Floor plate of a toy robot's foot; it carries the drive. 200,000 a year, for hard indoor floors. Datum: floor under the foot's centre; y to the heel, z up.

- Shell: inside it is 57 wide and reaches to y −46.1 and 36.8; lower edge at z 2.7. Its screw bosses end at z 9, at (0, −40.6) and (±23, 8); a 1.2 mm tab lies under the front one.
- Gear case: wall from x 3.5, its underside at z 4.24, falling to 4.1 at x 16.4; 1.4 mm ears resting at z 10, at (−1.5, 2.2) and (21.3, −12), screwed from above.
- Motor: axis y −14.2, z 13.2; can ends at x −21.5, with a 10 mm boss behind. It must not slide out.
- Wheel: 24 × 6, y 19.5, z 12.
- Roller: 10 × 6 on a 2 × 14 pin, y −31, z 5. Two posts of the shell, at x ±5.3, end at z 6.05 over the pin and take its load.
- Load: 200 N on the foot; the 2 mm axle should see no more than about 90 N, which squashes the tyre by 1 mm.

The axle's limit decides the underside. A skid 2 mm wide stands 0.75 mm off the floor beside the wheel, under the gear case's wall. When the tyre is squashed by 0.75 mm the skid grounds, but the thin plate bends up by 0.24 mm before it bears on that wall and takes the rest. The tyre is thus squashed by 0.99 mm and the axle sees about 90 N. With the skid 1 mm off the floor, the tyre would be squashed by 1.24 mm and the axle would see about 110 N. The skid is curved round the axle, so it doesn't catch on a step.

The plate is ABS, 1.3 mm thick, injection moulded, with 0.1 mm of room in the shell. The screws go in from below through 5 mm wells. The front boss is 1.2 mm lower, to clamp the tab.

Two bosses rise to z 10 for the gear case. A rib stands 0.15 mm behind the motor's can and just under its end boss, so the motor can't back out. The roller's pin drops into an open cradle from above, without a press fit. The shell's posts hold it down; the cradle ends 0.2 mm under the pin's top, to leave them room. The wheel has a slot 7 mm wide. A flat at the heel keeps the gate's stub off the shell.

The part in build123d (millimetres):

```python
"""Sole."""

import math
from build123d import *

X, Y, Z = Vector(1, 0, 0), Vector(0, 1, 0), Vector(0, 0, 1)
DRAFT = 0.7  # degrees, on bosses, ribs and bores
GAP = 0.15  # between mouldings that lie in one another
RIB = 1.3
LEAD_IN = 0.4  # on pegs, bores and slots that are put together blind
GATE_FLAT = 0.7  # an edge that lies close to another piece is cut back so far, to make room for its gate's stub
SCREW_D = 2.3
PILOT_D, CLEAR_D, BOSS_D = 1.85, 2.6, 4.6
WELL_D, WELL_BOSS_D, WELL_FLOOR = 5, 7.4, 1.3
FOOT_A, FOOT_TOE, FOOT_HEEL, FOOT_WALL = 30.2, 47.8, 38.5, 1.7
SKIRT_Z = 2.7
SOLE_T = 1.3
SOLE_BOSS_Z = 9
BAND_TAB_T = 1.2
SOLE_TOP = SKIRT_Z + SOLE_T
SOLE_SCREWS = [(0, -40.6), (23, 8), (-23, 8)]
WHEEL_Y = 19.5
WHEEL_R = 12
WHEEL_W = 6
IDLER_Y = -31
IDLER_R = 5
IDLER_W = 6
IDLER_PIN_D = 2
IDLER_PIN_L = 14
SKID_Z = 0.75  # the plate bends up by another 0.24 before it bears on the gear case; together they stay under 1
SKID_W = 2
MODULE = 0.5
STAGES = [(8, 30), (9, 27), (9, 27), (10, 24)]  # teeth of pinion and wheel
FACES = [1.3, 1.6, 2.4, 3.8]
STAGE_RISE = [18, -19, 15, -25]  # degrees by which each next axis lies above the last
FACE_GAPS = [0.3, 0.6, 0.3]  # from each wheel to the next; the third gear's gate passes through the wide one
MESH_IN = 0.06
PIN_FLOAT = 0.3
CASE_X = 3.5
CASE_END = 1.8
CASE_LID_T = 1.3
END_PLAY = 0.4
STAGE_X = [CASE_X + CASE_END + END_PLAY + sum(FACES[:k] + FACE_GAPS[:k]) for k in range(len(STAGES))]
CASE_LID_X = STAGE_X[-1] + FACES[-1] + END_PLAY
CASE_BACK = CASE_LID_X + CASE_LID_T
CASE_EARS = [(-1.5, 2.2), (21.3, -12)]
CASE_EAR_Z = 10
MOTOR_L = 25
MOTOR_TAIL = (10, 2.3)


def cos(degrees):
    return math.cos(math.radians(degrees))


def sin(degrees):
    return math.sin(math.radians(degrees))


def tan(degrees):
    return math.tan(math.radians(degrees))


def gear_axes():
    """y and z of the motor, the three pins and the axle."""
    axes = [(WHEEL_Y, WHEEL_R)]
    for teeth, rise in zip(STAGES[::-1], STAGE_RISE[::-1]):
        apart = MODULE * sum(teeth) / 2 - MESH_IN
        axes = [(axes[0][0] - apart * cos(rise), axes[0][1] - apart * sin(rise)), *axes]
    return axes


AXES = gear_axes()
MOTOR_Y, MOTOR_Z = AXES[0]


def post(at, way, d, length, draft=DRAFT):
    """A round bar from this point, where it is d across; it narrows by the draft, and a negative one widens it."""
    plane = Plane(Vector(at), z_dir=way)
    return Solid.make_cone(d / 2, d / 2 - length * tan(draft), length, plane) if draft else Solid.make_cylinder(d / 2, length, plane)


def rib(at, way, across, wide, thick, length, draft=DRAFT):
    """A flat bar from this point, drafted like a post."""
    plane, less = Plane(Vector(at), x_dir=across, z_dir=way), 2 * length * tan(draft)
    return Solid.make_loft([Wire.make_rect(wide, thick, plane), Wire.make_rect(wide - less, thick - less, plane.offset(length))], ruled=True)


def block(xs, ys, zs):
    return Solid.make_box(*(abs(b - a) for a, b in (xs, ys, zs)), Plane(tuple(map(min, (xs, ys, zs)))))


def pilot(at, way, deep):
    """The hole that a screw cuts its thread in, with its lead-in."""
    return post(at, way, PILOT_D, deep, 0.55).fuse(post(at, way, SCREW_D, 0.4, 35))


def well(seat, way, deep):
    """A screw's clearance hole from its seat on, and the sunk well behind its head."""
    return [post(seat, way, CLEAR_D, WELL_FLOOR, 0), post(seat, -way, WELL_D, deep, -DRAFT)]


SOLE_TOPS = [SOLE_BOSS_Z - BAND_TAB_T, SOLE_BOSS_Z, SOLE_BOSS_Z]

a, heel = FOOT_A - FOOT_WALL - 0.1, FOOT_HEEL - FOOT_WALL - 0.1
with BuildPart() as sole:
    with BuildSketch(Plane.XY.offset(SKIRT_Z)):
        for long, turn in ((FOOT_HEEL, 0), (FOOT_TOE, 180)):
            with BuildLine():
                arc = EllipticalCenterArc((0, 0), a, long - FOOT_WALL - 0.1, start_angle=turn, arc_size=180)
                Line(arc @ 0, arc @ 1)
            make_face()
        with Locations((0, WHEEL_Y)):
            RectangleRounded(WHEEL_W + 1, 2 * math.sqrt(WHEEL_R ** 2 - (WHEEL_R - SOLE_TOP) ** 2) + 2, 1, mode=Mode.SUBTRACT)
        # A flat at the heel keeps the gate's stub off the foot's skirt
        with Locations((0, heel)):
            Rectangle(FOOT_A, 2 * GATE_FLAT, mode=Mode.SUBTRACT)
    extrude(amount=SOLE_T)
    add([post((x, y, top), -Z, WELL_BOSS_D - 0.2, top - SOLE_TOP, -DRAFT) for (x, y), top in zip(SOLE_SCREWS, SOLE_TOPS)])
    add([hole for (x, y), top in zip(SOLE_SCREWS, SOLE_TOPS) for hole in well((x, y, top - WELL_FLOOR), Z, 6)], mode=Mode.SUBTRACT)
    add([post((x, y, CASE_EAR_Z), -Z, BOSS_D, CASE_EAR_Z - SOLE_TOP, -DRAFT) for x, y in CASE_EARS])
    add([pilot((x, y, CASE_EAR_Z), -Z, CASE_EAR_Z - SOLE_TOP - 0.2) for x, y in CASE_EARS], mode=Mode.SUBTRACT)
    # The skid lies under the gear case's wall and follows the tyre, so that it doesn't catch on a step
    with BuildSketch(Plane.XZ.offset(-WHEEL_Y), mode=Mode.PRIVATE) as skid:
        with Locations((CASE_X + LEAD_IN + SKID_W / 2, SKID_Z)):
            Trapezoid(SKID_W + 0.4, SOLE_TOP - SKID_Z, 86, align=(Align.CENTER, Align.MAX), rotation=180)
    axle = Axis((0, WHEEL_Y, WHEEL_R), X)
    add(Solid.revolve(skid.sketch.face(), 90, axle).rotate(axle, -45) & block((0, CASE_BACK), (0, FOOT_HEEL), (0, SKIRT_Z)))
    # A rib behind the motor keeps it in its cradle
    add(rib((CASE_X - MOTOR_L - GAP - RIB / 2, MOTOR_Y, SOLE_TOP), Z, Y, 12, RIB, MOTOR_Z - MOTOR_TAIL[0] / 2 - SOLE_TOP - 0.1))
    # The idler's cradle
    add(rib((0, IDLER_Y, SOLE_TOP), Z, X, IDLER_PIN_L + 2.8, IDLER_PIN_D + 2.6, IDLER_R + IDLER_PIN_D / 2 - SOLE_TOP - 0.2))
    add(block((-IDLER_PIN_L / 2 - PIN_FLOAT, IDLER_PIN_L / 2 + PIN_FLOAT), (IDLER_Y - IDLER_PIN_D / 2 - 0.05, IDLER_Y + IDLER_PIN_D / 2 + 0.05), (IDLER_R - IDLER_PIN_D / 2, 2 * IDLER_R)), mode=Mode.SUBTRACT)
    add(block((-IDLER_W / 2 - 0.2, IDLER_W / 2 + 0.2), (IDLER_Y - IDLER_R - 0.4, IDLER_Y + IDLER_R + 0.4), (0, 2 * IDLER_R)), mode=Mode.SUBTRACT)

result = sole.part
```
